- Fixed to a valve's top face, it holds the handle at shut, open and steps of at most 15° between, and ends its 90° travel.
- Datum: stem axis and top face. Shut lies along x, open along y.
- Stem: 14.23 mm through the middle.
- Body: M6 threads at (24, -12.5) and (-12.5, 24) mm.
- Latch: a tooth 4.4 mm wide rises from below, its inner end at 53.5 mm radius; a lip beside it rests under the plate. Beyond 58 mm radius the tooth widens.
- Released, the latch's 10 mm wide nose hangs at 65 mm radius, from the top face's level to 10 mm below. This nose must be stopped.
- The handle's hub passes 3.5 mm above the top face.
- Load: 970 N sideways from the tooth.
- Outdoors or in damp plant rooms; 4,000 a year.

Steps of 10° give ten notches. Each is 5 mm wide for the 4.4 mm tooth, with its root at 53 mm radius, and the plate ends at 58 mm, before the tooth widens.

The lands between notches are 4.3 mm wide at the root. The tooth's push bends them to 970 × 2.75 / 7.6 = 350 MPa. Plain C45 yields near 340 MPa, so the sheet is hardened and tempered, then zinc plated against rust. At 2.5 mm thick it leaves 1 mm under the handle's hub.

Two fingers are bent down as stops, with their edges 5 mm from the shut and open lines, where they meet the sides of the nose. They hang 8.5 mm below the top face. The inside bend radius is 4 mm, 1.6 times the thickness, which C45 bears without cracking. Laser cutting suits the volume.

The model, in FreeCAD:

```python
"""Notch plate."""

import math

import FreeCAD as App
import Part
from FreeCAD import Vector

travel = 90
screw_places = [(24, -12.5), (-12.5, 24)]
plate_t, plate_r, plate_back = 2.5, 58, 21.5
plate_hole, plate_screw_hole = 15, 6.6
spare_hole, spare_at = 9, (36, 9)  # unused on this top plate
notches, notch_w, notch_r = 10, 5, 53
tab_x, tab_h, bend_r = 66, 11, 4  # stops that lie on the brake's die, at a radius that C45 bears
nose_w = 10

start = tab_x - plate_t - bend_r
tab_end = plate_t - tab_h


def tab_point(x, z):
    return Vector(x, -nose_w / 2, z)


def bend(r):
    mid = r * math.sqrt(0.5)
    return Part.Arc(
        tab_point(start, r - bend_r),
        tab_point(start + mid, mid - bend_r),
        tab_point(start + r, -bend_r),
    ).toShape()


# a finger with its stop, bent down
tab_wire = Part.Wire([
    Part.makeLine(tab_point(0, 0), tab_point(start, 0)),
    bend(bend_r),
    Part.makeLine(tab_point(tab_x - plate_t, -bend_r), tab_point(tab_x - plate_t, tab_end)),
    Part.makeLine(tab_point(tab_x - plate_t, tab_end), tab_point(tab_x, tab_end)),
    Part.makeLine(tab_point(tab_x, tab_end), tab_point(tab_x, -bend_r)),
    bend(bend_r + plate_t),
    Part.makeLine(tab_point(start, plate_t), tab_point(0, plate_t)),
    Part.makeLine(tab_point(0, plate_t), tab_point(0, 0)),
])
tab = Part.Face(tab_wire).extrude(Vector(0, nose_w / 2 - plate_back, 0))

notch = Part.makeBox(10, notch_w, plate_t, Vector(notch_r, -notch_w / 2, 0))
notch = notch.makeFillet(0.8, [e for e in notch.Edges if abs(e.Curve.Direction.z) > 0.9])
notch_cutters = [
    notch.rotated(Vector(0, 0, 0), Vector(0, 0, 1), i * travel / (notches - 1))
    for i in range(notches)
]

plate = Part.makeBox(2 * plate_r, 2 * plate_r, plate_t, Vector(-plate_back, -plate_back, 0))
corner = min(plate.Edges, key=lambda e: e.CenterOfMass.x + e.CenterOfMass.y)
plate = plate.makeFillet(plate_back, [corner])
plate = plate.common(Part.makeCylinder(plate_r, plate_t))
plate = plate.multiFuse([tab, tab.mirror(Vector(0, 0, 0), Vector(1, -1, 0))])
plate = plate.cut(notch_cutters)

holes = [Part.makeCylinder(plate_hole / 2, plate_t)]
holes += [Part.makeCylinder(plate_screw_hole / 2, plate_t, Vector(x, y, 0)) for x, y in screw_places]
holes.append(Part.makeCylinder(spare_hole / 2, plate_t, Vector(*spare_at, 0)))
plate = plate.cut(holes)

result = plate.removeSplitter()
Part.show(result)
```
